A shaft crosses a robot's hull and swings a flipper at each end. Positions are in mm from the hull's middle, on both sides unless noted.

- 20 mm ball bearings at 151–158, 166–173, 182–189 and 206–213; a 20.05 seal sleeve at 173–182, its bore sealed with retaining compound.
- Flipper hubs at 214–222, with a 17.3 mm square opening, its corners rounded to 20.04 diameter.
- 17 mm bearings for the front wheels at 223–230 and 236–243. The row must be clamped from each end. Spacers and shims fill its gaps from 189 outward; the shim at 213–214 is picked from 0.8 to 1.2 to take up the row's tolerances.
- Left: a clutch, bore 20.03 with a 6 mm keyway, at 96–140. Space inboard of 94 is free.
- Right: a 20.04 encoder ring at 139–149.
- The shaft goes in sideways, by hand, through the bearings at 151–173, the clutch and the encoder. Everything further out is then slid on over its ends.
- Torque 120 Nm. Each side also carries 250 N at 265, 400 N at 218 and 640 N at 181.
- Mud and water outside the hull. 30 a year.

The shaft slides by hand through four 20 mm bearings, and four more slide on over its ends, which rules out steps and press fits along the middle. The shaft is therefore one diameter, ground to 19.98 h6, and drops to 16.98 h6 only beyond the flippers. A 17 mm bearing's bore can be 16.992, so on ends of a full 17.00 the wheel bearings could be 0.008 too tight, and wouldn't slide on by hand. At 16.98 they have at least 0.012 of play.

7075 is strong enough. Torsion is 120 Nm × 16 / (π × 20³) = 76 MPa in the full section, roughly 100 at the keyseat and under 120 at the flats. Bending at the outer hull bearing is at most 51 Nm, or 65 MPa. Hard anodising guards the surface. It adds some 0.03 to 0.05 to a diameter, which would use up the sliding fit, so the sizes here are those after it.

Four flats, 17.2 across, drive each hub with 0.05 mm of play a side.

A fitted key wouldn't pass the bearings. So the keyseat is 104 mm long: a 50 mm key is laid in inboard of the clutch, slid into it, and kept there by an M3 screw.

The ends stop at 242.5, which is 0.5 short of the last bearing. A washer under an M6 screw then clamps the rings and not the shaft.

CAD program (build123d, mm):

```python
"""Flipper shaft."""

import math
from functools import cache
from build123d import *

FLIPPER_Y = 218
FLIPPER_T = 8
SHAFT_D = 20
SHAFT_FLATS = 17.2
STUB_D = 17
STUB_Y = 242.5
SHAFT_GROUND = SHAFT_D - 0.02
STUB_GROUND = STUB_D - 0.02  # the wheel bearings slide on by hand
CLUTCH_END, CLUTCH_KEY = 140, (6, 3.5, 50)  # the key's width, depth in the shaft and length
KEY_STOP = CLUTCH_END - CLUTCH_KEY[2] - 3
AXES = {"X": (Plane.YZ, (1, 0, 0)), "Y": (Plane.XZ, (0, 1, 0)), "Z": (Plane.XY, (0, 0, 1))}
PITCH = {2: 0.4, 3: 0.5, 4: 0.7, 5: 0.8, 6: 1, 8: 1.25}
HERE = Location()


def discs(d, centres=((0, 0),)):
    with BuildSketch(mode=Mode.PRIVATE) as sketch:
        with Locations(*centres):
            Circle(d / 2)
    return sketch.sketch


def outline(points):
    """A polygon; a third number at a corner is its radius."""
    corners = [tuple(p[:2]) for p in points]
    if sum(a[0] * b[1] - b[0] * a[1] for a, b in zip(corners, corners[1:] + corners[:1])) < 0:
        corners.reverse()
    with BuildSketch(mode=Mode.PRIVATE) as sketch:
        Polygon(*corners, align=None)
        for x, y, r in (p for p in points if len(p) > 2 and p[2]):
            fillet(sketch.vertices().sort_by_distance((x, y, 0))[0], r)
    return sketch.sketch


def oblong(x0, x1, y0, y1, r=0):
    return outline([(x0, y0, r), (x1, y0, r), (x1, y1, r), (x0, y1, r)])


def square(across):
    return oblong(-across / 2, across / 2, -across / 2, across / 2)


def wrap(*circles):
    """The outline of a band round circles (x, y, radius) that are given counter-clockwise."""
    ways = [math.atan2(b[1] - a[1], b[0] - a[0]) - math.acos((a[2] - b[2]) / math.dist(a[:2], b[:2])) for a, b in zip(circles, circles[1:] + circles[:1])]
    on = lambda c, t: (c[0] + c[2] * math.cos(t), c[1] + c[2] * math.sin(t))
    with BuildSketch(mode=Mode.PRIVATE) as sketch:
        with BuildLine():
            for k, c in enumerate(circles):
                if c[2]:
                    ThreePointArc(on(c, ways[k - 1]), on(c, ways[k - 1] + (ways[k] - ways[k - 1]) % math.tau / 2), on(c, ways[k]))
                Line(on(c, ways[k]), on(circles[(k + 1) % len(circles)], ways[k]))
        make_face()
    return sketch.sketch


def pad(sketch, a, b, axis="Z", mode=Mode.ADD, on=HERE):
    """Extrudes from a to b along an axis. Sketches lie in (y, z) for X, (x, z) for Y and (x, y) for Z."""
    plane, way = AXES[axis]
    extrude(on * Pos(Vector(way) * a) * plane.location * sketch, b - a, dir=(on * Pos(way)).position - on.position, mode=mode)


def cut(sketch, a, b, axis="Z", on=HERE):
    pad(sketch, a, b, axis, Mode.SUBTRACT, on)


def turned(profile, on=HERE, mode=Mode.ADD):
    """Revolves (diameter, z) points about z."""
    revolve(on * Plane.XZ.location * outline([(p[0] / 2, *p[1:]) for p in profile]), Axis(on.position, Plane(on).z_dir), mode=mode)


def drilled(d, centres, a, b, axis="Z", on=HERE):
    cut(discs(d, centres), a, b, axis, on)


def tapped(m, centres, mouth, end, axis="Z", on=HERE):
    """Blind threads, with the core hole three pitches deeper."""
    drilled(m, centres, mouth, end, axis, on)
    drilled(m - PITCH[m], centres, end, end + math.copysign(3 * PITCH[m], end - mouth), axis, on)


def key_shape(width, z0, z1):
    return wrap((0, z0 + width / 2, width / 2), (0, z1 - width / 2, width / 2))


def flipper_shaft_profile(stock=0):
    end = [(SHAFT_D + stock if stock else SHAFT_GROUND, FLIPPER_Y + FLIPPER_T / 2 - 0.2), (STUB_GROUND + stock / 2, FLIPPER_Y + FLIPPER_T / 2 - 0.2), (STUB_GROUND + stock / 2, STUB_Y - 0.5 - stock / 4), (STUB_D - 1, STUB_Y), (0, STUB_Y)]
    return [*((d, -z) for d, z in reversed(end)), *end]


@cache
def make_flipper_shaft():
    width, depth, length = CLUTCH_KEY
    with BuildPart() as shaft:
        turned(flipper_shaft_profile())
        for s in (-1, 1):
            cut(discs(SHAFT_D + 2) - square(SHAFT_FLATS), s * (FLIPPER_Y - FLIPPER_T / 2), s * (FLIPPER_Y + FLIPPER_T / 2))
            tapped(6, [(0, 0)], s * STUB_Y, s * (STUB_Y - 13))
        cut(key_shape(width, CLUTCH_END - 2 * length - 4, CLUTCH_END), -SHAFT_D, depth - SHAFT_D / 2, "Y")  # the key is laid in inboard of the clutch, and slid into it
        tapped(3, [(0, KEY_STOP)], depth - SHAFT_D / 2, depth - SHAFT_D / 2 + 7, "Y")
    return shaft.part


result = make_flipper_shaft()
```
